- The elastic heart of a six-axis force sensor: it turns three forces and three moments into strain for twelve bonded gauges, 7 x 4 mm.
- Datum: centre of the lower face, z up.
- Load: 150 N up, down or sideways, 130 mm ahead of the axis and 95 mm up. Full range 50 N m.
- Both end faces: six M8 on a 60 mm circle from 0°, and on it two 5 mm dowels, at 30° and 150° below, 35° and 210° above. Wood and plastic are bolted on.
- Cover tube: bore 74.5 mm, from z = 3.5 to 48, held near the bottom by three M3 at z = 8, at 15°, 75° and 135°. It must not touch the upper end. O-rings 72 x 1.5 and 71 x 2 seal it.
- Inside: a 42 mm circuit board on two M3 standoffs at x = ±4.5, and a 47.9 mm lid, 4 mm thick, in the top.
- A socket with a 16 mm flange passes out sideways at 0° and z = 24.
- Height up to 55 mm. Five a year.

Joints would slip and spoil the zero, so the body is one piece. I turn it from 7075-T6 as a spool: two 14 mm flanges and a waist of 58 mm outside and 46 mm inside. Then six windows are milled from the side, every other one upside down. Their sides slope 35°, and as neighbouring windows are 60° apart, they leave six struts whose axes lean 39°, in three V pairs, which separate all six loads.

The windows are 21.6 mm wide at mid-height, so the 16 mm socket flange passes. Each strut keeps about 23 mm². At 50 N m it carries up to 820 N, or 36 MPa, which gives a signal near 0.65 mV/V from a full bridge with two grids along the strut and two across. Slim struts also feel less of the warping that wood and plastic allow. Their flat flanks take the gauges.

The upper flange is 73.5 mm across, 0.5 mm clear of the cover, while the lower one seats it at 74.4 mm. Three shallow reliefs split each end face into three lands.

The part in CadQuery (millimetres):

```python
"""Measuring body."""

import math
import cadquery as cq

BOLT_R = 30
BOLT_COUNT = 6
BOLT_D = 8
BOLT_TAP_DEPTH, BOLT_DRILL_D, BOLT_DRILL_DEPTH = 10, 6.8, 12
DOWEL_D = 5
DOWEL_PRESS_HOLE = 4.98
DOWEL_DEPTH = 6
LOWER_DOWELS, UPPER_DOWELS = (30, 150), (35, 210)
RELIEF_W, RELIEF_DEPTH, RELIEF_ANGLES = 16, 0.5, (30, 150, 270)
CENTRING_D, CENTRING_DEPTH = 48, 2
LEAD_IN = 0.3
SENSOR_H, FLANGE_T = 50, 14
RIM_D, RIM_H = 76, 3.5
SEAT_D, TOP_D = 74.4, 73.5  # the sleeve is screwed to the one and stands 0.5 clear of the other
WAIST_D, WAIST_FILLET = 58, 1.5
BORE_D, FLOOR_T = 46, 12
STRUTS = 6
WINDOW_H, WINDOW_HALF, STRUT_LEAN, WINDOW_R = 21, 10.8, 35, 3.2  # half width at mid height; slim struts hardly feel the flanges warp
WINDOW_FLOOR = 16  # from the axis, inside the bore
LOWER_RING_Z = 11.5
LOWER_GROOVE_D = 72
LOWER_GROOVE_W = 2
UPPER_RING_Z = 43
UPPER_GROOVE_D = 71.2
UPPER_GROOVE_W = 2.7
LID_Z = 45.5
LID_MOUTH = 48.8
LID_MOUTH_H = 1.3
SLEEVE_SCREW_ANGLES = (15, 75, 135)
SLEEVE_SCREW_Z = 8
M3 = 3
M3_CORE = 2.5
SLEEVE_TAP_DEPTH, CORE_PAST_TAP = 6.2, 1
PCB_SCREW_R = 4.5
PCB_TAP_DEPTH = 7
BOLT_ANGLES = [360 * k / BOLT_COUNT for k in range(BOLT_COUNT)]
WINDOW_ANGLES = [360 * k / STRUTS for k in range(STRUTS)]
PCB_SCREWS = [(PCB_SCREW_R, 0), (-PCB_SCREW_R, 0)]


def polar(r, angle):
    return r * math.cos(math.radians(angle)), r * math.sin(math.radians(angle))


def bolts(turn=0):
    return [polar(BOLT_R, a + turn) for a in BOLT_ANGLES]


def dowels(angles, turn=0):
    return [polar(BOLT_R, a + turn) for a in angles]


def sleeve_screws(r):
    """Places at radius r, with z outward."""
    return [cq.Plane((*polar(r, a), SLEEVE_SCREW_Z), (0, 0, 1), (*polar(1, a), 0)).location for a in SLEEVE_SCREW_ANGLES]


def turned(profile):
    """The half section (radius, height) of a round piece, to be revolved about z."""
    return cq.Workplane("XZ").polyline(profile).close()


def drilled(d, depth, core_d, core_depth, point=140, lead_in=LEAD_IN):
    """The half section of a blind hole below z = 0: lead-in, thread or reamed length, core, drill point."""
    r, core = d / 2, core_d / 2
    tip = core_depth + core / math.tan(math.radians(point / 2))
    return turned([(0, 0), (r + lead_in, 0), (r, -lead_in), (r, -depth), (core, -depth), (core, -core_depth), (0, -tip)])


def blind_hole(*sizes, **ends):
    return drilled(*sizes, **ends).revolve(360, (0, 0, 0), (0, 1, 0))


def m3_hole(depth, **ends):
    return blind_hole(M3, depth, M3_CORE, depth + CORE_PAST_TAP, **ends)


def window_corners():
    """A window across and up, about its middle, wide end down."""
    spread = WINDOW_H / 2 * math.tan(math.radians(STRUT_LEAN))
    wide, narrow, h = WINDOW_HALF + spread, WINDOW_HALF - spread, WINDOW_H / 2
    return [(-wide, -h), (wide, -h), (narrow, h), (-narrow, h)]


def window_plane(k, r=0):
    """Looks out through window k; every other window stands on its head, which leaves the struts in three V pairs."""
    out = cq.Vector(*polar(1, WINDOW_ANGLES[k]), 0)
    return cq.Plane(out * r + cq.Vector(0, 0, SENSOR_H / 2), cq.Vector(0, 0, (-1) ** k).cross(out), out)


rim, seat, waist, top, bore, centring, c = RIM_D / 2, SEAT_D / 2, WAIST_D / 2, TOP_D / 2, BORE_D / 2, CENTRING_D / 2, LEAD_IN
upper = SENSOR_H - FLANGE_T
body = (
    turned([(0, CENTRING_DEPTH), (centring, CENTRING_DEPTH), (centring, 0), (rim - c, 0), (rim, c), (rim, RIM_H), (seat, RIM_H),
            (seat, FLANGE_T - (seat - top)), (top, FLANGE_T), (waist, FLANGE_T), (waist, upper), (top, upper), (top, SENSOR_H - c), (top - c, SENSOR_H),
            (LID_MOUTH / 2, SENSOR_H), (centring, SENSOR_H - LID_MOUTH_H), (centring, LID_Z), (bore, LID_Z), (bore, FLOOR_T), (0, FLOOR_T)])
    .revolve(360, (0, 0, 0), (0, 1, 0))
    .edges("%CIRCLE")
    .filter(lambda e: math.isclose(e.radius(), waist, abs_tol=1e-6))
    .fillet(WAIST_FILLET)
)
for root, z, width in ((LOWER_GROOVE_D, LOWER_RING_Z, LOWER_GROOVE_W), (UPPER_GROOVE_D, UPPER_RING_Z, UPPER_GROOVE_W)):
    body = body.cut(cq.Workplane("XY", origin=(0, 0, z - width / 2)).circle(rim).circle(root / 2).extrude(width))

corners = window_corners()
window = cq.Sketch().polygon([*corners, corners[0]]).vertices().fillet(WINDOW_R).reset()
for k in range(STRUTS):
    body = body.cut(cq.Workplane(window_plane(k, WINDOW_FLOOR)).placeSketch(window).extrude(rim - WINDOW_FLOOR))

thread = blind_hole(BOLT_D, BOLT_TAP_DEPTH, BOLT_DRILL_D, BOLT_DRILL_DEPTH, point=180)
dowel = blind_hole(DOWEL_PRESS_HOLE, DOWEL_DEPTH + 0.5, DOWEL_D - 0.2, DOWEL_DEPTH + 1.5, lead_in=RELIEF_DEPTH + c)
relief = cq.Workplane("XY").box(BOLT_R, RELIEF_W, 2 * RELIEF_DEPTH)
for z, flip, pins in ((SENSOR_H, 0, UPPER_DOWELS), (0, 180, LOWER_DOWELS)):
    for x, y in bolts():
        body = body.cut(thread.rotate((0, 0, 0), (1, 0, 0), flip).translate((x, y, z)))
    for x, y in dowels(pins):
        body = body.cut(dowel.rotate((0, 0, 0), (1, 0, 0), flip).translate((x, y, z)))
    for a in RELIEF_ANGLES:
        body = body.cut(relief.translate((BOLT_R, 0, z)).rotate((0, 0, 0), (0, 0, 1), a))

board_thread, sleeve_thread = m3_hole(PCB_TAP_DEPTH), m3_hole(SLEEVE_TAP_DEPTH, point=118)
for x, y in PCB_SCREWS:
    body = body.cut(board_thread.translate((x, y, FLOOR_T)))
for place in sleeve_screws(seat):
    body = body.cut(cq.Workplane(obj=sleeve_thread.val().moved(place)))

result = body
```
